During launch a satellite's folded solar paddle must lie against firm points on the side wall, or it would shake against the thin panel.

Requirements for one such point:
- The wall is a 1.52 mm sheet with a 5.5 mm hole; its back can be reached before the panel is fitted.
- The paddle's back, a 0.46 mm skin over honeycomb, lies parallel to the wall at 31.55 mm.
- Four points share a paddle of 5.3 kg at 20 g: 260 N each.
- The paddle lifts away freely when it opens, in vacuum, and must not catch.
- Sixteen are needed a year.

A short round column is enough for 260 N, so I turn it from 6061-T6 bar and anodise it.

Its length is the gap itself, 31.55 mm. The diameter is 20 mm, and a 2 mm chamfer leaves a flat of 16 mm against the paddle. That spreads the load to 260 / 201 = 1.3 MPa on the thin skin, and leaves no sharp rim to catch as the paddle lifts.

A blind M5 thread, 11 mm deep, opens at the foot. An M5 × 10 screw through the sheet gets 8.5 mm of it, and no screw head stands between rest and paddle. The full 20 mm foot bears on the wall around the 5.5 mm hole.

CAD program (CadQuery, mm):

```python
"""Paddle rest."""

import cadquery as cq

GAUGE_FOIL = 0.46
GAUGE_SLAB = 9.53
UNC_2 = 2.18  # the thread #2-56
PITCH = {UNC_2: 0.454, 3: 0.5, 4: 0.7, 5: 0.8, 6: 1, 8: 1, 10: 1, 12: 1}  # M8 to M12 are the fine threads of fittings and connectors
CORE_DRILL = {d: round(20 * (d - pitch)) / 20 for d, pitch in PITCH.items()}
HALF = 470
REST_D = 20
HINGE_R = 515
PADDLE_UNDER = 3
PADDLE_T = 2 * GAUGE_FOIL + GAUGE_SLAB
PADDLE_OVER = PADDLE_UNDER + PADDLE_T
REST_H = HINGE_R - PADDLE_OVER - HALF


def tapped(workplane, d, depth):
    """Blind threads, drilled three pitches deeper."""
    return workplane.cboreHole(CORE_DRILL[d], d, depth, depth + 3 * PITCH[d])


d = REST_D
high = REST_H
thread = 11

part = cq.Workplane("XY").circle(d / 2).extrude(high).faces(">Z").edges().chamfer(2)
part = tapped(part.faces("<Z").workplane(), 5, thread)

result = part
```
